On each side wall of a kitchen unit, one such strip carries a 3 kg sliding bread board on its top and holds down the tail of the open drawer beneath, which pushes up with about 30 N. The wall has a groove 8 mm high and 6 mm deep, running 488 mm back from the front post; from the groove's centre line the board's underside is 11.1 mm up, and the top of the drawer's side is 5.9 mm down, lying 1 to 13 mm from the wall. Worktop screws are driven upward past the strip, 33 mm from the wall, and need room for a driver; the yearly need is 4,000.

Both faces are rubbed by sliding wood, so I choose beech, with the grain lengthwise and wax on the faces. The strip is 15 mm high: its top is level with the board's underside and its lower face leaves the drawer 2 mm of play.

A width of 18 mm covers the whole drawer side, which ends 13 mm from the wall, and keeps 15 mm clear of the line of the worktop screws.

The tongue is 5.5 mm deep and 7.8 mm high, flush with the lower face. It has 0.2 mm of room in height for glue and 0.5 mm at the groove's floor, so the strip seats against the wall. Over 488 mm it has far more glue area than 30 N needs. The section is the same from end to end, so the piece is crosscut and routed in one pass, and one pattern fits either wall.

CAD program (OpenSCAD, mm):

```openscad
// Slide strip.

$fn = 96;

THIN_H = 15;
FIT = 0.2;  // room for glue
JOINT = 8;
TENON_T = JOINT - FIT;
RUNNER_W = 18;
RUNNER_L = 488;
RUNNER_TONGUE = 5.5;
height = THIN_H;
under = TENON_T / 2;
width = RUNNER_W;

module slide_strip() {
    rotate([90, 0, 0])
        linear_extrude(height = RUNNER_L, center = true)
            polygon([
                [-width, -under],
                [RUNNER_TONGUE, -under],
                [RUNNER_TONGUE, under],
                [0, under],
                [0, height - under],
                [-width, height - under]
            ]);
}

slide_strip();
```
